- Housing of a hollow robot actuator: holds motor, shaft bearings and reducer on one axis.
- Datum: the face on the robot's casting, heights toward the reducer.
- Casting: 164 mm bore, 20 mm long, to be sealed; 18 M6 screws on a 180 mm circle from 10° pass through; 6 mm dowel at 120°.
- Reducer: 190 mm across, 158 mm bore, seated at +14, within 0.015 mm of the shaft's axis. Three M5 screws at 60°, 180° and 300° on the same circle hold it before fitting.
- Two bearings, 78 × 10 mm, shrunk in with retaining compound, outer faces at +34.5 and −13.5; a 72 × 8 mm oil seal between them.
- Stator: 149.94 mm, from −7 to −29, windings 7 mm longer at each end, bonded; an M4 screw locks it at −18.
- Inside it a rotor cup of 92 mm bore turns.
- Brake flange at −62, three M3 on a 157 mm circle from 90°.
- Loads: 1,070 N m turning, 1,400 N m tilting.
- 800 a year.

The hard demand is 0.015 mm between reducer and shaft, of which the spigot's play takes 0.01 mm. The gear spigot, 157.98 mm, and both bearing seats, 77.98 mm, are therefore fine turned in one clamping from 6061-T6 bar. Aluminium also leads the stator's heat to the casting. It grows more than the steel bearings, though: their 0.02 mm press fit is gone once the frame is 0.02 / (78 × 0.0000115) = 22 °C warmer, and from there the retaining compound holds them.

The form is a cup with a bearing tube through its floor. The tube is 90 mm outside, which leaves 1 mm inside the rotor cup and 6 mm of wall round the bearings. The 16.5 mm floor parts motor from reducer, and the oil seal sits against a shoulder in the tube.

The flange is 14 mm thick and is clamped by the eighteen M6 screws. Each needs 1,070 / (18 × 0.09 × 0.15) = 4.4 kN to carry the torque by friction.

The stator bore is 150 mm, so the bond has 0.03 mm a side, and a step stops the stator at −7. The skirt round it is 6.8 mm thick, enough for the M3 threads. A groove in the 163.9 mm pilot takes an O-ring.

CAD program (CadQuery, mm):

```python
"""Motor frame 45."""

import math
import cadquery as cq

PILOT_FIT = 0.1  # play of a pilot in a casting, taken off the shaft
PRESS = 0.02
GEAR_FIT = 0.02
LEAD = 0.5  # lead-in chamfer
THREAD = {3: (0.5, 2.5), 6: (1, 5, 6.6)}


class Ring:
    """Screws on a bolt circle."""

    def __init__(self, pcd, count, m, length, start=0):
        self.pcd = pcd
        self.m = m
        self.length = length
        self.points = [polar(pcd / 2, start + 360 * k / count) for k in range(count)]


def polar(radius, angle):
    return radius * math.cos(math.radians(angle)), radius * math.sin(math.radians(angle))


COLLAR_T = 6
COLLAR_STEP = 1.5
BRAKE_GAP = 0.05
BRAKE_FLANGE = 3
WALL_Z = 2
CAP_PILOT = 1
FRAME_PILOT = 10
STATOR_STEP = 1
LOCK_M = 4
HOLD_START, CLOCK_ANGLE = 60, 120  # degrees: the screws that close an actuator, and the dowel that clocks it in its housing


class A45:
    """One size of hollow actuator. z runs toward the output, from the face that sits on the housing."""
    dia = 190  # strain wave gear of the hat type, with its cross-roller bearing
    mount = Ring(180, 18, 6, 60, 10)
    hold = (5, 45)  # thread and length of the three screws that keep the reducer on the frame
    out_dia = 158
    dowel = 6
    wave_w = 18
    hat_t = 6
    out_z = 63
    flange_t = 14  # motor frame
    body = 164
    hub = 90
    rear = Ring(157, 3, 3, 30, 90)
    bearing = (6812, 60, 78, 10)  # number, bore, outside, width
    span = 28
    seal = (72, 8)  # outside, width
    stator = 150  # frameless motor
    stack = 22
    winding = 7
    brake = (3, 3.3, 4.1, 17.5)  # thickness of end plate, disc, armature and field core
    cord = 2  # O-rings
    cap = 18  # height of the rear cap

    rear_dia = body - 0.4  # frame, brake and cap behind the pilot
    hat_z = flange_t + hat_t
    spigot_z = hat_z - 1.5
    wave_z = out_z - 3 - wave_w
    front_z = wave_z - COLLAR_T - COLLAR_STEP  # outer faces of the two bearings
    back_z = front_z - 2 * bearing[3] - span
    seal_z = front_z - bearing[3] - 2 - seal[1]
    stack_z = -winding
    motor_z = -2 * winding - stack
    brake_z = motor_z - 2
    lining_z = brake_z - brake[0] - BRAKE_GAP
    armature_z = lining_z - brake[1] - BRAKE_GAP
    core_z = armature_z - brake[2]  # released, the armature lies on the field core
    field_z = core_z - brake[3]
    cap_z = field_z + CAP_PILOT
    frame_z = cap_z + BRAKE_FLANGE
    rear_z = field_z - cap
    lock_z = stack_z - stack / 2
    hold_ring = Ring(mount.pcd, 3, *hold, HOLD_START)
    clock_at = polar(mount.pcd / 2, CLOCK_ANGLE)
    pilot_groove = (body - round(3.1 * cord) / 2, -4 - 1.3 * cord, -4)  # its diameter and its two walls
    bearing_seat = bearing[2] - PRESS


DOWEL_PLAY = 0.1


def chamfered(points):
    """An outline whose corners (u, v, c) are cut back by c."""
    out = []
    for k, p in enumerate(points):
        if len(p) == 2:
            out.append(p)
            continue
        for q in (points[k - 1], points[(k + 1) % len(points)]):
            share = p[2] / math.dist(p[:2], q[:2])
            out.append((p[0] + (q[0] - p[0]) * share, p[1] + (q[1] - p[1]) * share))
    return out


def rods(points, dia, z0, z1):
    """Plain holes, or pins, between two heights."""
    return cq.Workplane("XY", origin=(0, 0, z0)).pushPoints(points).circle(dia / 2).extrude(z1 - z0)


def run_on(m):
    """How much deeper than its thread a blind hole is drilled."""
    return 1.6 * THREAD[m][0]


def tapped(points, m, z, depth):
    """Blind tapped holes upward from the face at z."""
    return rods(points, m, z - 1, z + depth).union(rods(points, THREAD[m][1], z, z + depth + run_on(m)))


def thread_depth(m, length, grip):
    """The thread under a screw that passes grip of other parts."""
    return length - grip + 2 * THREAD[m][0]


def frame_outline(a):
    """The oil seal has a shoulder; behind its pilot the wall is relieved. The spigot and both bearing seats are fine turned in one chucking."""
    width, seat, seal, hub, stator = a.bearing[3], a.bearing_seat / 2, a.seal[0] / 2, a.hub / 2, a.stator / 2
    spigot, pilot, rear = (a.out_dia - GEAR_FIT) / 2, (a.body - PILOT_FIT) / 2, a.rear_dia / 2
    return [(seat, a.back_z, LEAD), (seat, a.back_z + width), (seal - 1, a.back_z + width), (seal - 1, a.seal_z), (seal, a.seal_z), (seal, a.front_z - width, LEAD),
            (seat, a.front_z - width), (seat, a.front_z, LEAD), (hub, a.front_z, LEAD), (hub, a.spigot_z), (spigot, a.spigot_z, 0.3), (spigot, a.flange_t),
            (a.dia / 2, a.flange_t, LEAD), (a.dia / 2, 0, LEAD), (pilot, 0), (pilot, -FRAME_PILOT), (rear, -FRAME_PILOT - 1), (rear, a.frame_z, LEAD),
            (stator, a.frame_z, LEAD), (stator, a.stack_z), (stator - STATOR_STEP, a.stack_z), (stator - STATOR_STEP, WALL_Z), (hub, WALL_Z), (hub, a.back_z)]


def rear_depth(a):
    return thread_depth(a.rear.m, a.rear.length, a.frame_z - a.rear_z)


a = A45

groove_dia, groove_z0, groove_z1 = a.pilot_groove
groove = (
    cq.Workplane("XY", origin=(0, 0, groove_z0))
    .circle((a.body + 1) / 2)
    .circle(groove_dia / 2)
    .extrude(groove_z1 - groove_z0)
)
lock_hole = (
    cq.Workplane("YZ", origin=(a.stator / 2 - 1, 0, a.lock_z))
    .circle(LOCK_M / 2)
    .extrude((a.body - a.stator) / 2 + 2)
)

frame = (
    cq.Workplane("XZ")
    .polyline(chamfered(frame_outline(a)))
    .close()
    .revolve(360, (0, 0, 0), (0, 1, 0))
    .cut(groove)
    .cut(rods(a.mount.points, THREAD[a.mount.m][2], -1, a.flange_t + 1))
    .cut(tapped(a.rear.points, a.rear.m, a.frame_z, rear_depth(a)))
    .cut(rods(a.hold_ring.points, a.hold_ring.m, -1, a.flange_t + 1))
    .cut(rods([a.clock_at], a.dowel + DOWEL_PLAY, -1, a.flange_t + 1))
    .cut(lock_hole)
)

result = frame
```
